Under a rail tractor's worm gearbox, this part ties the gearbox's lower face to the frame above and carries the plugs for the supplies. Heights count from that lower face and the rest from the output axis: the face has a 70 mm spigot and four M8 threads, 10 deep, on an 85 mm circle at 45 degrees; the frame's walls are 178 mm apart over their outsides and 106 deep, with 9 mm holes 113 up and 36 to either side; an oil plug on the right sits 46.5 up and 22 toward the rail, and must stay reachable. From 100 up, the part must stay within 55 mm of the axis on the rail's side; it takes up to 70 N m of gearbox torque, holds a flatted M20 socket, two M14 unions and two M6 clips on the left, and 500 are built a year indoors.

A channel joins a flat face to two parallel walls with only two bends, so the cradle is 4 mm S355, laser cut, bent and powder coated. At 500 a year it needs no tool of its own.

The walls stand 179 mm apart inside, 0.5 mm a side over the frame, which leaves room for two coats of paint and the bends; the side bolts draw them in. Their holes are slots of 12 x 9 mm, upright, so the gearbox sets the height and isn't strained.

The front edges step back from 65 to 53 mm to clear the rail. A 20 mm hole gives access to the oil plug. The left wall runs on to 124 mm behind the axis as a service panel, which saves a separate plate. The socket's hole has two flats, 19 mm apart, so the socket can't turn when its plug is screwed on. The clips' M6 holes are tapped in the sheet.

The part in FreeCAD (millimetres):

```python
"""Cradle. It slides over the frame's round bends, and its slots leave the height to the gearbox.

z = 0 is its underside, 4 below the gearbox's lower face, and -y points to the rail. BASE_Z, WORM_Z, SIDE_BOLT_Z, SOCKET_Z,
UNION_Z and FESTOON_Z count from the motor's lowest point, 23 below the cradle's underside."""

import math
import FreeCAD as App
import Part
from FreeCAD import Vector

SHEET = 4
BEND_R = 4
CUT_PLAY = 0.25  # a side, where a spigot or pilot enters a laser-cut hole
CLEAR = {5: 5.5, 6: 6.6, 8: 9, 10: 11}  # clearance holes, ISO 273 medium
BOX_W = 85
BOX_HALF = 65
FACE_SPIGOT = 70
FACE_PCD = 85
PLUG_Y, PLUG_Z, PLUG_ACCESS = -22, 4, 20  # oil plug, and the cradle's hole over it
MOTOR_D = 139
BASE_Z = MOTOR_D / 2 - BOX_W / 2 - SHEET
WORM_Z = BASE_Z + SHEET + BOX_W / 2
FRAME_HALF = 53  # half the frame's depth, along y
LOW_HALF = 89
CRADLE_PLAY = 0.5  # a side, for two coats and the bends; the side bolts draw the long walls in
CRADLE_HALF, CRADLE_H = LOW_HALF + CRADLE_PLAY + SHEET, 132
CRADLE_STEP = 90  # above this the walls' front edges step back, clear of the rail
SIDE_BOLT_Y, SIDE_BOLT_Z, SIDE_SLOT = 36, 140, 12
SIDE_BOLTS = [(wall, y) for wall in (-1, 1) for y in (-SIDE_BOLT_Y, SIDE_BOLT_Y)]
PANEL_END, PANEL_FROM, PANEL_TO = 124, 12, 82  # service panel on the cradle's left wall
SOCKET_Y, SOCKET_Z, SOCKET_HOLE, SOCKET_FLATS = 88, 53, 20.5, 19  # M20 panel thread with two flats
UNION_Y, UNION_Z, UNION_HOLE = (79, 109), 90, 14.5  # M14 panel thread
FESTOON_Y, FESTOON_Z = 30, (62, 78)  # screws of the clips that relieve the festoon's cable and tubes

X, Y, Z = Vector(1, 0, 0), Vector(0, 1, 0), Vector(0, 0, 1)


def outline(points, origin, along):
    """A closed upright face through corners (u, height) or (u, height, radius), with u in the direction along."""
    corners = [origin + along * p[0] + Z * p[1] for p in points]
    ends, arcs = [], []
    for i, p in enumerate(points):
        corner = corners[i]
        if len(p) == 2:
            ends.append((corner, corner))
            arcs.append(None)
            continue
        back = (corners[i - 1] - corner).normalize()
        ahead = (corners[(i + 1) % len(corners)] - corner).normalize()
        half_angle = back.getAngle(ahead) / 2
        trim = p[2] / math.tan(half_angle)
        start, end = corner + back * trim, corner + ahead * trim
        middle = corner + (back + ahead).normalize() * (p[2] / math.sin(half_angle) - p[2])
        ends.append((start, end))
        arcs.append(Part.Arc(start, middle, end).toShape())
    edges = []
    for i, arc in enumerate(arcs):
        if arc:
            edges.append(arc)
        edges.append(Part.LineSegment(ends[i][1], ends[(i + 1) % len(ends)][0]).toShape())
    return Part.Face(Part.Wire(edges))


def both_sides(half):
    """Corners on the right, then the same on the left."""
    return [*half, *[(-p[0], *p[1:]) for p in reversed(half)]]


def polar(radius, angle):
    return radius * math.cos(math.radians(angle)), radius * math.sin(math.radians(angle))


def bolt_circle(radius, count, start):
    return [polar(radius, start + k * 360 / count) for k in range(count)]


def folded(outside, inside):
    """The section of a sheet that is bent alike on both sides, from the right halves of its two faces."""
    return [*both_sides(outside[::-1]), *both_sides(inside[::-1])[::-1]]


def u_section(half, height):
    return folded([(half, 0, BEND_R + SHEET), (half, height)], [(half - SHEET, SHEET, BEND_R), (half - SHEET, height)])


def gearbox_face():
    """The holes that take the gearbox's spigot and its four screws."""
    holes = [Part.makeCylinder(FACE_SPIGOT / 2 + CUT_PLAY, SHEET)]
    for x, y in bolt_circle(FACE_PCD / 2, 4, 45):
        holes.append(Part.makeCylinder(CLEAR[8] / 2, SHEET, Vector(x, y, 0)))
    return holes


def side_holes(half, base):
    """Where the side bolts enter the walls of a channel that stands on z = base."""
    r = CLEAR[8] / 2
    reach = SIDE_SLOT / 2 - r
    slots = []
    for wall, y in SIDE_BOLTS:
        centre = Vector(wall * half, y, SIDE_BOLT_Z - base)
        low_front, low_back = centre - Y * r - Z * reach, centre + Y * r - Z * reach
        top_front, top_back = centre - Y * r + Z * reach, centre + Y * r + Z * reach
        slot = Part.Wire([
            Part.LineSegment(low_back, top_back).toShape(),
            Part.Arc(top_back, centre + Z * (SIDE_SLOT / 2), top_front).toShape(),
            Part.LineSegment(top_front, low_front).toShape(),
            Part.Arc(low_front, centre - Z * (SIDE_SLOT / 2), low_back).toShape(),
        ])
        slots.append(Part.Face(slot).extrude(X * (-wall * SHEET)))
    return slots


def left_hole(diameter, y, z):
    """A round hole through the left wall or its panel."""
    return Part.makeCylinder(diameter / 2, SHEET, Vector(-CRADLE_HALF, y, z), X)


def socket_hole():
    """Its flats keep the socket from turning."""
    z = SOCKET_Z - BASE_Z
    height = SOCKET_FLATS + 3
    flats = Part.makeBox(SHEET, SOCKET_FLATS, height, Vector(-CRADLE_HALF, SOCKET_Y - SOCKET_FLATS / 2, z - height / 2))
    return left_hole(SOCKET_HOLE, SOCKET_Y, z).common(flats)


def cradle_wall(foot):
    """The corners (y, height) of a wall, from this height up."""
    step = BOX_HALF - FRAME_HALF
    return [(-BOX_HALF, foot), (-BOX_HALF, CRADLE_STEP, 6), (-FRAME_HALF, CRADLE_STEP + step, 6), (-FRAME_HALF, CRADLE_H, 6), (BOX_HALF, CRADLE_H, 6), (BOX_HALF, foot)]


left = Vector(-CRADLE_HALF, 0, 0)
part = outline(u_section(CRADLE_HALF, CRADLE_H), Vector(0, -BOX_HALF, 0), X).extrude(Y * (2 * BOX_HALF))
part = part.common(outline(cradle_wall(0), left, Y).extrude(X * (2 * CRADLE_HALF)))
panel = [(BOX_HALF, PANEL_FROM), (PANEL_END, PANEL_FROM, 6), (PANEL_END, PANEL_TO, 6), (BOX_HALF, PANEL_TO)]
part = part.fuse(outline(panel, left, Y).extrude(X * SHEET)).removeSplitter()

holes = gearbox_face() + side_holes(CRADLE_HALF, BASE_Z)
holes.append(Part.makeCylinder(PLUG_ACCESS / 2, SHEET, Vector(CRADLE_HALF, PLUG_Y, WORM_Z + PLUG_Z - BASE_Z), -X))
holes.append(socket_hole())
holes += [left_hole(UNION_HOLE, y, UNION_Z - BASE_Z) for y in UNION_Y]
holes += [left_hole(6, FESTOON_Y, z - BASE_Z) for z in FESTOON_Z]  # M6

result = part.cut(holes)
Part.show(result)
```
